Where a motor cable enters a wheel's axle, plants can catch it. We need a guard under it, on the inboard face of the robot's right fork. Right is as seen by someone who stands ahead of the robot and looks at its front.

All sizes are from the axle's centre on that face. The cheek has two M6 places, 110 and 60 mm ahead and 34 below. The 7.5 mm cable comes through the cheek 146 mm ahead, runs 13.5 below axle height to a point 54 inboard and 50 ahead, turns back there, and rises to the axle. A P-clip holds it on the way; its M5 screw sits 20.7 inboard and 82.9 ahead. A torque arm reaches 17 mm below the axle's centre.

The robot drives both ways through stems. Allow 100 N downward at the guard's inboard edge. Mud and dew are normal. 30 a year.

Stems must slide off in both directions, so the guard is a level fin with slanted ends. It reaches 60 mm inboard, just past the cable's outer side at 58. The front edge slants at about 33° to the line of travel and the rear one at about 48°, and the two inboard corners are rounded by 20 mm.

The fin's top lies 20 mm below the axle's centre. That leaves 3 mm under the torque arm and nearly 3 under the cable, which the clip holds at that height. One fold turns the sheet down along the cheek for the two M6 bolts.

I use 2 mm stainless 304, cut by laser. 100 N at 60 mm is 6 N m; if half of the 210 mm fold carries it, the sheet sees about 90 MPa. A 5.5 mm hole takes the clip's screw.

The part in CadQuery (millimetres):

```python
"""Right cable guard."""

import cadquery as cq

Z = cq.Vector(0, 0, 1)
CLEAR = {3: 3.4, 4: 4.5, 5: 5.5, 6: 6.6, 8: 9, 10: 11}  # clearance holes
GUARD_T, GUARD_Z, GUARD_BOLTS = 2, (-43, -20), [(y, -34) for y in (-110, -60)]
GUARD = ((6, -150), (60, -66), (60, 12), (6, 60))
LEAD_LOOP = (54, -50)
LEAD_WINDOW = (-16, -175)
P_CLIP_FOOT = 13

LEAD_WAY = (cq.Vector(LEAD_WINDOW) - cq.Vector(LEAD_LOOP)).normalized()
P_CLIP = cq.Vector(LEAD_LOOP) + LEAD_WAY * 45
P_CLIP_SCREW = P_CLIP + LEAD_WAY.cross(Z) * P_CLIP_FOOT


def make_left_cable_guard():
    """A fin under the motor's lead, whose slanted edges turn stems aside; the origin is where the axle leaves the cheek."""
    (low, top), ends = GUARD_Z, (GUARD[0][1], GUARD[-1][1])
    width, t, middle = GUARD[1][0], GUARD_T, (ends[0] + ends[1]) / 2

    # folded sheet, with a square bend of one thickness inside radius
    guard = (
        cq.Workplane("XZ", origin=(0, ends[0], 0))
        .polyline([(width, top), (0, top), (0, low), (t, low), (t, top - t), (width, top - t)])
        .close()
        .extrude(-(ends[1] - ends[0]))
    )
    guard = guard.edges("|Y").edges(cq.selectors.NearestToPointSelector((t, middle, top - t))).fillet(t)
    guard = guard.edges("|Y").edges(cq.selectors.NearestToPointSelector((0, middle, top))).fillet(2 * t)

    outline = (
        cq.Workplane("XY")
        .polyline([(0, ends[0]), *GUARD, (0, ends[1])])
        .close()
        .extrude(low)
        .edges("|Z and >X")
        .fillet(20)
    )
    guard = guard.intersect(outline).edges("|X").edges("<Z").fillet(6)

    bolts = cq.Workplane("YZ").pushPoints(GUARD_BOLTS).circle(CLEAR[6] / 2).extrude(t)
    screw = cq.Workplane("XY").center(P_CLIP_SCREW.x, P_CLIP_SCREW.y).circle(CLEAR[5] / 2).extrude(low)
    return guard.cut(bolts).cut(screw)


result = make_left_cable_guard().mirror("YZ")
```
